- Closes the head of a truck's tower, and gives the buyer a level place for a navigation scanner of up to 4 kg.
- Datum: the top of the head's base plate, 376 mm wide, and that plate's front edge; it is 242 mm deep.
- Side plates stand on both edges, inner faces 376 mm apart. At the rear they are 113 mm high and they fall toward the front.
- Each has a hole for one M6 screw, 148 mm back and 61 mm up.
- Cables come up through a 50 mm hole in the base plate, 118 mm back on the centre line.
- The scanner must look out over the side plates.
- It must lift off upward. One per truck, 100 a year.

The scanner needs a level roof, and the falling side plates ask for a lower front. One strip of 3 mm S235, laser cut and bent three times, makes the rear wall, a flat roof 120 mm deep, a slope and a short front wall. The roof lies 103 mm above the base plate, so the side plates rise only 10 mm above it at most.

Both walls stand on the base plate and carry the scanner's weight. One screw per side then only has to hold the cover down. The screws go into lugs welded under the roof, flush with the strip's edges. The strip is 373 mm wide, which gives 1.5 mm on each side between the side plates. With only 0.2 mm the cover would jam: paint on the four faces takes some 0.3 mm, and a side plate that its weld pulls over by half a degree leans in by 1 mm at the top. If both lean in, that takes 2.3 of the 3 mm. Slotted shims, slid down these gaps astride the screws before they are tightened, take up the play.

An opening of 110 × 60 mm in the roof lets the scanner's cables through. The buyer drills the scanner's own screw pattern in the 3 mm sheet. The front wall also has a 22 mm hole.

The model, in build123d:

```python
"""Head cover. Takes a navigation scanner on its roof.

Drawn in the truck's coordinates: x = 0 on the centre line, y to the rear, z up from the floor.
The base plate's top lies at z = 1830.76 and its front edge at y = 42.
"""

import math
from build123d import *

T3 = 3.04
T5 = 4.76
TOWER_TOP = 1826
HEAD_HALF = 188
HEAD_ROOF = 1934
HEAD_PLAY = 1.5  # on each side, for paint and for side plates that their welds pull over; shims at the screws take it up
TOP, FRONT, SIDE = Plane.XY, Plane.XZ, Plane.YZ
CUT = Mode.SUBTRACT


def tan(degrees):
    return math.tan(math.radians(degrees))


def outline(plane, corners):
    """A sketch through corners (u, v) or (u, v, radius)."""
    with BuildSketch(plane) as sketch:
        Polygon(*(c[:2] for c in corners), align=None)
        for u, v, radius in (c for c in corners if len(c) > 2):
            fillet(sketch.vertices().sort_by_distance((u, v, 0))[0], radius)
    return sketch.sketch


def panel(plane, u0, u1, v0, v1, radius=0):
    """A rectangular sketch between two pairs of limits."""
    with BuildSketch(plane) as sketch:
        with Locations(((u0 + u1) / 2, (v0 + v1) / 2)):
            RectangleRounded(u1 - u0, v1 - v0, radius) if radius else Rectangle(u1 - u0, v1 - v0)
    return sketch.sketch


def window(plane, centre, width, height, radius=0, depth=60):
    """Cuts an opening that reaches depth to both sides of the plane."""
    u, v = centre
    extrude(panel(plane, u - width / 2, u + width / 2, v - height / 2, v + height / 2, radius), depth, both=True, mode=CUT)


def holes(plane, points, d, depth=60):
    """Cuts round holes that reach depth to both sides of the plane."""
    with Locations(*(plane.location * Pos(*p) for p in points)):
        Cylinder(d / 2, 2 * depth, mode=CUT)


def fold(plane, path, t, radius):
    """Sheet folded along parallel lines. path runs along one face of its section in the plane, with the metal on its left;
    each point (u, v, near, far) also gives where the sheet's two edges lie along the plane's normal. radius is the inside one."""
    spots = [plane.from_local_coords(p[:2]) for p in path]
    runs, first = [], 0
    for k in range(1, len(path) - 1):
        before, after = spots[k] - spots[first], spots[k + 1] - spots[k]
        if min(before.length, after.length) > 1e-6 and before.get_angle(after) > 0.5:
            runs.append((first, k))
            first = k
    runs.append((first, len(path) - 1))
    ways = [(spots[b] - spots[a]).normalized() for a, b in runs]
    turns = [math.copysign(a.get_angle(b), a.cross(b).dot(plane.z_dir)) for a, b in zip(ways, ways[1:])]
    reach = [radius + t if turn > 0 else radius for turn in turns]
    setback = [0, *(r * tan(abs(turn) / 2) for r, turn in zip(reach, turns)), 0]
    for n, ((a, b), way) in enumerate(zip(runs, ways)):
        left, end = plane.z_dir.cross(way), (spots[b] - spots[a]).length - setback[n + 1]
        along = [min(max((spots[k] - spots[a]).dot(way), setback[n]), end) for k in range(a, b + 1)]
        rim = [*((s, p[2]) for s, p in zip(along, path[a:b + 1])), *reversed([(s, p[3]) for s, p in zip(along, path[a:b + 1])])]
        rim = [p for p, q in zip(rim, rim[1:] + rim[:1]) if math.dist(p, q) > 1e-6]
        extrude(outline(Plane(spots[a], x_dir=way, z_dir=-left), rim), t, dir=left)
        if n < len(turns):
            root, side = spots[a] + way * end, math.copysign(1, turns[n])
            edge = panel(Plane(root, x_dir=left, z_dir=way), 0, t, *path[b][2:])
            revolve(edge, Axis(root + left * side * reach[n], plane.z_dir * side), abs(turns[n]))


section = [(280, TOWER_TOP + T5), (280, HEAD_ROOF), (160, HEAD_ROOF), (62, 1900), (62, TOWER_TOP + T5)]
with BuildPart() as p:
    fold(SIDE, [(*c, HEAD_PLAY - HEAD_HALF, HEAD_HALF - HEAD_PLAY) for c in section], T3, 4)
    holes(FRONT.offset(-62), [(-119, 1860)], 22, 5)
    window(TOP.offset(HEAD_ROOF), (0, 218), 110, 60, 15, 5)

result = p.part
```
